A toy robot has soft silicone hands, each held by a lip behind the wall of its wrist. The hand is hollow, so when somebody pulls it the lip can fold inward and slip out. This part must prevent that.

- Datum: the hand's rear end face.
- The hollow is oval: 17.0 x 14.0 mm at that face, 16.6 x 13.6 mm at 10 mm depth.
- The lip is an oval of 25.4 x 22.4 mm, 1.85 mm thick. It lies behind an oval wrist hole of 21.1 x 18.1 mm.
- Behind the end face there is about 1.5 mm of room before the forearm's screw wells.
- A hand may be pulled with 20 N.
- It goes in by hand or with a small press, before the forearm is closed.
- 20,000 are needed a year.

The lip fails by folding, so the hollow has to be filled with something rigid. A small ABS moulding will do, since the load is low.

The plug is an oval cup, 10 mm deep. At the end face it measures 17.2 x 14.2 mm and stretches the silicone by 0.1 mm all round. It tapers with the hollow and stays tight to its tip, where a 0.6 mm chamfer leads it in.

A flange of 25.4 x 22.4 mm covers the whole lip and backs it. At 1.4 mm it fits in front of the screw wells, which then keep the plug from backing out.

The cup is cored to a 1.4 mm wall, the same as the flange, so that it cools evenly. It is open toward the forearm and closed at the tip.

The model, in build123d:

```python
"""Wrist plug. Fills the hand's stem, so that the lip can't fold in; its flange backs the lip, and the wrist's screw bosses back the flange."""

from build123d import *

WRIST_W, WRIST_H = 21, 18  # oval stem of the hand
WRIST_LIP = 2.2
HAND_CORE = [(-8, 8.6, 7.1), (6, 8.3, 6.8), (16, 7.8, 5.6), (26, 7, 3.2), (29, 5.5, 1.8)]  # ovals of the hand's hollow
WRIST_PLUG_L, WRIST_PLUG_WALL = 10, 1.4


def wrist_plug_skin(inset=0.0):
    """At its flange it stretches the hand's stem by 0.1 all round."""
    _, wide, high = HAND_CORE[0]
    rims = [(-WRIST_PLUG_WALL - bool(inset), inset), (WRIST_PLUG_L - inset, inset + 0.3)]
    return Solid.make_loft([Wire([Edge.make_ellipse(wide + 0.05 - less, high + 0.05 - less, Plane.XY.offset(z))]) for z, less in rims], ruled=True)


with BuildPart() as plug:
    add(wrist_plug_skin())
    chamfer(plug.edges().group_by(Axis.Z)[-1], 0.6)
    with BuildSketch():
        Ellipse(WRIST_W / 2 + WRIST_LIP, WRIST_H / 2 + WRIST_LIP)
    extrude(amount=-WRIST_PLUG_WALL)
    add(wrist_plug_skin(WRIST_PLUG_WALL), mode=Mode.SUBTRACT)

result = plug.part
```
